A servo motor's power lead enters under a plastic hood on a flat milled seat of the frame. One part should seal lead, hood and wire passage to IP55. Origin: the middle of the wire window, on the seat; y rearward, z up. 30,000 a year.

- Window: 12 x 5 mm with 2 mm corners, through a wall 2.7 to 3.1 mm thick with sharp edges. Four 1.6 mm wires pass down it side by side.
- The frame ends at y = 4.7; the seal may not cross that joint.
- Hood: underside at z = 1.2, 22 mm wide, front edge at y = -14.8. Its front wall, at y = -12.8, has an arched opening 8.6 mm wide.
- Lead: 6 mm jacket, axis at z = 5.5, leaving forward.
- A metal clamp, 16.6 x 4.6 mm, stands on the seat at y = -7.1 and presses the lead down.
- Oil mist and warmth.

Separate gaskets would meet at corners, and corners leak. So pad, cable seal and window lining are one piece of nitrile, which stands the oil, compression moulded with a slide for the lead's bore.

- The pad is 0.8 mm thick and ends at y = 4.5, short of the frame's joint. A closed bead on it stands another 0.8 mm high. Under the hood its 1.6 mm becomes 1.2 mm, a squeeze of 0.4 mm that needs little force from the screws.
- The nose is 0.25 mm larger in radius than the hood's arch. Its 5.6 mm bore grips the 6 mm jacket, and it reaches 2 mm out of the hood's front wall, flush with the hood's front edge.
- An opening lets the clamp stand on bare metal. A bed 4.8 mm wide crosses it and supports the lead from below.
- A neck 3.5 mm long lines the window with 0.8 mm of rubber, so the wires never touch the metal edge. The 10.4 x 3.4 mm inside takes all four.

The part in build123d (millimetres):

```python
"""Power bush. Gasket and cable bush in one. The origin lies 7.2 behind the middle of the window and 1.2 above the seat, level with the hood's underside. A bead seals the hood, a bed carries the lead under the clamp (ANCHOR), and a neck lines the window."""

import math
from build123d import *

BRACKET_Z = 106
BRACKET_T = 5
WINDOW, WINDOW_Z, WINDOW_R = (12, 5), 101.3, 2  # way for the power wires
POWER_CABLE_D = 6
HOOD_Z = BRACKET_Z + BRACKET_T / 2
HOOD_BASE = (22, 24.4)
HOOD_BACK = 2.4
HOOD_H = 10
HOOD_FRONT = 20
HOOD_WALL, BUSH_D, BUSH_NOSE = 1.3, 8.6, 2
HOOD_SEAT = 0.4
BUSH_PAD_T, BUSH_END, BUSH_GRIP, NECK_L, BEAD, BEAD_W, BEAD_SQUEEZE = 0.8, -2.7, 0.4, 3.5, (9.8, -19.6, -3.7), 0.8, 0.4
ANCHOR = (16.6, 4.6)
ANCHOR_Y = -14.3
ANCHOR_BITE = 0.45
SEAT_PLAY = 0.4
PAD_GAP = 0.8
SQUEEZE = 0.25
HOOD_DROP = PAD_GAP + HOOD_SEAT


def lean(height, angle):
    return height * math.tan(math.radians(angle))


def level(z):
    return Plane.XY.offset(z)


def arch_section(radius, foot_z):
    """Round about the power lead, with sides that open downward."""
    foot = radius + lean(BUSH_D / 2 - foot_z, 2)
    with BuildSketch() as sketch:
        with BuildLine():
            top = CenterArc((0, BUSH_D / 2), radius, 2, 176)
            Polyline(top @ 1, (-foot, foot_z), (foot, foot_z), top @ 0)
        make_face()
    return sketch.sketch


front, pad, (side, bead_front, bead_rear) = HOOD_BACK - HOOD_BASE[1], BUSH_PAD_T - HOOD_DROP, BEAD
window, bed = (0, WINDOW_Z - HOOD_Z), POWER_CABLE_D - 2 * ANCHOR_BITE - 0.3
with BuildPart() as part:
    with BuildSketch(level(-HOOD_DROP)):
        with Locations((0, front)):
            RectangleRounded(HOOD_BASE[0], BUSH_END - front, 1.6, align=(Align.CENTER, Align.MIN))
        with Locations((0, ANCHOR_Y)):
            RectangleRounded(ANCHOR[0] + SEAT_PLAY, ANCHOR[1] + SEAT_PLAY, 0.5, mode=Mode.SUBTRACT)
    extrude(amount=BUSH_PAD_T)
    with BuildSketch(level(-HOOD_DROP)), Locations((0, ANCHOR_Y)):
        Rectangle(bed, ANCHOR[1] + SEAT_PLAY)
    extrude(amount=HOOD_DROP + (BUSH_D - POWER_CABLE_D) / 2 + SQUEEZE)
    with BuildSketch(level(pad)), Locations((0, (bead_front + bead_rear) / 2)):
        for grow, mode in ((BEAD_W, Mode.ADD), (-BEAD_W, Mode.SUBTRACT)):
            RectangleRounded(2 * side + grow, bead_rear - bead_front + grow, 1 + grow / 2, mode=mode)
    extrude(amount=BEAD_SQUEEZE - pad)
    nose = Plane.XZ.offset(HOOD_FRONT + BUSH_NOSE)
    extrude(nose * arch_section(BUSH_D / 2 + SQUEEZE, pad), BUSH_NOSE + HOOD_WALL + lean(HOOD_H, 2), dir=(0, 1, 0))
    with BuildSketch(nose), Locations((0, BUSH_D / 2)):
        Circle((POWER_CABLE_D - BUSH_GRIP) / 2)
    extrude(amount=-BUSH_NOSE - 2 * HOOD_WALL, mode=Mode.SUBTRACT)
    with BuildSketch(level(-HOOD_DROP)), Locations(window):
        RectangleRounded(*WINDOW, WINDOW_R)
    extrude(amount=-NECK_L)
    with BuildSketch(level(pad)), Locations(window):
        RectangleRounded(WINDOW[0] - 2 * BUSH_PAD_T, WINDOW[1] - 2 * BUSH_PAD_T, WINDOW_R - BUSH_PAD_T)
    extrude(amount=-NECK_L - BUSH_PAD_T, mode=Mode.SUBTRACT)

result = part.part
```
